Lasers, flow cell and six detectors of a benchtop cytometer must keep their places to each other on one base. Origin is the sample axis; x follows the beam to the front, y points right.

- Probe body: M12 x 1 from below at the origin; it centres the cell.
- Cell: M3 at (0, ±12.5).
- Combiner: M3 at x = -123 and -58, y = ±15.5.
- Blue laser, 0.42 kg: M4 on 106 x 48 mm round (-188, 14.3).
- Four fluorescence detectors at 50 and 130 degrees either side of the beam: M3 screws from below, 24 mm out, 12 mm apart.
- Two scatter detectors at 0 and 90 degrees: M3, 42 mm out, 23 mm apart.
- Rubber mounts with M4 screws and 12 mm washers: x = -200 and 72, y = -27 and 55.
- Earth lug: M4 from below at (-222, -30), as the rubber mounts insulate the base.
- A deck screw below at (-134, -23) must stay reachable.

Room: x -280 to 97, y -40 to 72; ahead of x = -50, y may reach -52. 600 a year.

Six detectors look at one point, so what counts is that nothing on this base moves against the rest. I make it one plate of aluminium 6061-T6, 9.5 mm thick, and mill it so that all hole patterns share one datum. Bending stiffness goes with the cube of thickness: under the same load a 6.35 mm plate would sag 3.3 times as far between the mounts, which are 272 mm apart.

The M12 x 1 thread at the sample axis runs through the full thickness. The probe body screws into it and centres the cell, so the detectors' holes are placed from the same point.

Cell, combiner, laser, scatter detectors and earth lug have tapped holes. The fluorescence detectors get 3.4 mm clearance holes, as their screws come from below.

The plate is 351 mm long and 106 mm wide, and 12 mm wider at the front, where there is room beside the cell. Washer seats at the mounts are 14 mm wide and 2 mm deep. A 9 mm hole lets a key through to the deck screw. Two shallow finger recesses lie in the left edge.

The part in OpenSCAD (millimetres):

```openscad
/* Optical plate. The sample axis, the brief's origin, is here at x = 100, y = 86; z = 0 is the underside. */

$fn = 96;
eps = 0.01;

DECK_SCREW = [-34, 63];
PLATE_T = 9.5;
CELL_X = 100;
AXIS_Y = 86;
PLATE_MOUNTS = [for (x = [-100, 172], y = [59, 141]) [x, y]];
PLATE_SPARES = [[-47, 146], [-139, 146]];
ACCESS_D = 9;
PLATE_HOLE = [156, 68];
RECESS_DEEP = 3;
WASHER_SEAT = 14;
WASHER_DEEP = 2;
CELL_SCREWS = [[0, -12.5], [0, 12.5]];
DETECTOR_ANGLES = [-130, -50, 50, 130];
MOUNT_FEET = [[24, -6], [24, 6]];
SCATTER_FEET = [[42, -11.5], [42, 11.5]];
COMBINER_FEET = [for (x = [-23, 42], y = [-15.5, 15.5]) [x, y]];
BEAM_SHIFT = 0.67;
LASER_X = -88;
LASER_PORT = -15;
LASER_Y = AXIS_Y - BEAM_SHIFT - LASER_PORT;
LASER_FEET = [for (x = [-53, 53], y = [-24, 24]) [x, y]];
EDGE_R = 5;

// Each unit's place is [x, y, angle].
function spot(place, c) = [
    place[0] + c[0] * cos(place[2]) - c[1] * sin(place[2]),
    place[1] + c[0] * sin(place[2]) + c[1] * cos(place[2])
];

// Where the holes of these units lie, seen from above.
function plan(places, holes) = [for (q = places, c = holes) spot(q, c)];

function arc(centre, r, a0, a1, n = 24) =
    [for (i = [0 : n]) let (a = a0 + (a1 - a0) * i / n) centre + r * [cos(a), sin(a)]];

CELL = [CELL_X, AXIS_Y, 0];
DETECTORS = [for (a = DETECTOR_ANGLES) [CELL_X, AXIS_Y, a]];
SCATTERS = [CELL, [CELL_X, AXIS_Y, 90]];  // forward, side
COMBINER = [0, AXIS_Y, 0];
LASER = [LASER_X, LASER_Y, 0];
PLATE_M3 = concat(
    plan([CELL], CELL_SCREWS),
    plan(SCATTERS, SCATTER_FEET),
    plan([COMBINER], COMBINER_FEET),
    PLATE_SPARES
);
PLATE_M4 = concat(
    plan([LASER], LASER_FEET),
    [for (x = [-122, -61], y = [56, 146]) [x, y]]
);
DETECTOR_FEET = plan(DETECTORS, MOUNT_FEET);

module bores(d, places, z0 = 0) {
    for (q = places)
        translate([q[0], q[1], z0 - eps])
            cylinder(d = d, h = PLATE_T - z0 + 2 * eps);
}

// Finger recesses in its edge.
module plate_recesses() {
    for (x = [-17, -141])
        translate([x, 48])
            offset(r = 3.5)
                square([19 - 2 * 3.5, 9 - 2 * 3.5], center = true);
}

module outline() {
    polygon(concat(
        [[-169, 48]],
        arc([53 - EDGE_R, 48 - EDGE_R], EDGE_R, 90, 0),
        arc([53 + EDGE_R, 36 + EDGE_R], EDGE_R, 180, 270),
        [[182, 36], [182, 154], [-169, 154]]
    ));
}

difference() {
    linear_extrude(height = PLATE_T)
        outline();

    bores(4.5, PLATE_MOUNTS);
    bores(WASHER_SEAT, PLATE_MOUNTS, PLATE_T - WASHER_DEEP + eps);
    translate([0, 0, PLATE_T - RECESS_DEEP])
        linear_extrude(height = RECESS_DEEP + eps)
            plate_recesses();
    bores(7, [PLATE_HOLE]);
    bores(ACCESS_D, [DECK_SCREW]);
    bores(12, [[CELL_X, AXIS_Y]]);  // M12 x 1 for the probe body
    bores(4, PLATE_M4);
    bores(3, PLATE_M3);
    bores(3.4, DETECTOR_FEET);
}
```
